In a robot's shoulder a servo motor drives a reducer. This part joins them and closes the grease room. All distances count outward from the reducer's flange face.

- Reducer: flange 325 mm across, with 24 through holes for M12 on a 300 mm circle; their threads lie in the housing behind. A spigot of 276 mm, which carries an O-ring, stands out 13 mm.
- Turning inside: a carrier of 244 mm out to 15 mm, and its screw heads, within a 224 mm circle, out to 31 mm.
- Motor: face at 60 mm, pilot 114.3 × 4 mm, four M12 clearance holes on 200 mm in a flange 176 mm square and 18 mm thick. It weighs 26 kg, reaches 318 mm beyond its face and reacts 65 N m.
- A 60 mm hub on its shaft turns at 3,900 rpm. No grease may reach the motor.
- Grease must go in and air out.
- Splashed with coolant; 600 a year.

The loads are small; room and sealing shape this piece. It is a hollow dish, so I cast it in ductile iron and turn it, rather than cut most of a 325 mm bar to chips.

The rim is 30 mm thick with counterbores 13 deep, and the long M12 screws clamp it together with the reducer. Above the rim the body narrows to 270 mm, which clears the counterbores by 5 mm.

Inside, a 276 mm bore takes the spigot and its O-ring. A 1 mm chamfer at 45° would be too steep for the ring, which calls for 15 to 20°, and could shear it. So the mouth has a lead-in 3 mm long at 20°, which opens it to 278.2 mm. The room behind is 248 mm wide and reaches out to 34 mm, so it clears the carrier by 2 mm and the screw heads by 3. That leaves an end wall of 26 mm, enough for 22 mm of thread under the motor's M12 × 40. These four threads open into the grease room, so their screws go in with a locking compound that also seals.

The end wall holds an 80 mm pocket for a lip seal on the hub, the motor's pilot recess and an O-ring groove round it. At π × 0.06 × 65 = 12 m/s the seal has to be FKM. Two M10 × 1 threads go through for filling and venting.

CAD program (CadQuery, mm):

```python
"""Arm motor flange. z counts outward from the housing's face under the reducer's 35 mm flange, so the brief's datum is z = 35."""

import math
import cadquery as cq

MOTOR_SEAL = (60, 80, 8)
CORD = 3
GROOVE_W = 4
GROOVE_DEPTH = 2.3
RING_LEAD_L, RING_LEAD_ANGLE = 3, 20  # the lead-in for the spigot's O-ring
MAIN_PILOT = 114.3
CASE_FLANGE = 35
MOTOR_FACE = 95
CASE_SPIGOT = 48
SEAL_FLOOR = 78
CASE_D, PILOT, CARRIER_R = 325, 276, 122
RING_FACE = 65
GROOVE_D = 125
LEAD = 1

case_r, pilot_r, neck_r = CASE_D / 2, PILOT / 2, PILOT / 2 - 3
carrier_bore_r = CARRIER_R + 2
seal_r, shaft_r, main_r = MOTOR_SEAL[1] / 2, 35, MAIN_PILOT / 2

half_section = [
    # outside, upward
    (case_r - LEAD, CASE_FLANGE),
    (case_r, CASE_FLANGE + LEAD),
    (case_r, RING_FACE - LEAD),
    (case_r - LEAD, RING_FACE),
    (neck_r, RING_FACE),
    (neck_r, MOTOR_FACE - LEAD),
    (neck_r - LEAD, MOTOR_FACE),
    # bore, downward
    (main_r + LEAD, MOTOR_FACE),
    (main_r, MOTOR_FACE - LEAD),
    (main_r, MOTOR_FACE - 6),
    (shaft_r + LEAD, MOTOR_FACE - 6),
    (shaft_r, MOTOR_FACE - 6 - LEAD),
    (shaft_r, SEAL_FLOOR + LEAD),
    (shaft_r + LEAD, SEAL_FLOOR),
    (seal_r, SEAL_FLOOR),
    (seal_r, 69 + LEAD),
    (seal_r + LEAD, 69),
    (carrier_bore_r, 69),
    (carrier_bore_r, CASE_SPIGOT + 1 + LEAD),
    (carrier_bore_r + LEAD, CASE_SPIGOT + 1),
    (pilot_r, CASE_SPIGOT + 1),
    # leads the spigot's O-ring in
    (pilot_r, CASE_FLANGE + RING_LEAD_L),
    (pilot_r + RING_LEAD_L * math.tan(math.radians(RING_LEAD_ANGLE)), CASE_FLANGE),
]

ring_face = cq.Workplane("XY", origin=(0, 0, RING_FACE))
motor_face = cq.Workplane("XY", origin=(0, 0, MOTOR_FACE))

flange = cq.Workplane("XZ").polyline(half_section).close().revolve(360, (0, 0, 0), (0, 1, 0))

# O-ring groove
flange = (
    flange.copyWorkplane(motor_face)
    .circle((GROOVE_D + CORD + GROOVE_W) / 2)
    .circle((GROOVE_D + CORD - GROOVE_W) / 2)
    .cutBlind(-GROOVE_DEPTH)
)

# case screws
flange = flange.copyWorkplane(ring_face).polarArray(150, 7.5, 360, 24).cboreHole(13.5, 20, 13, 30)

# motor screws and plugs
flange = flange.copyWorkplane(motor_face).polarArray(100, 45, 360, 4).hole(12, 27)
flange = flange.copyWorkplane(motor_face).polarArray(100, 90, 360, 2).hole(10, 27)

result = flange
```
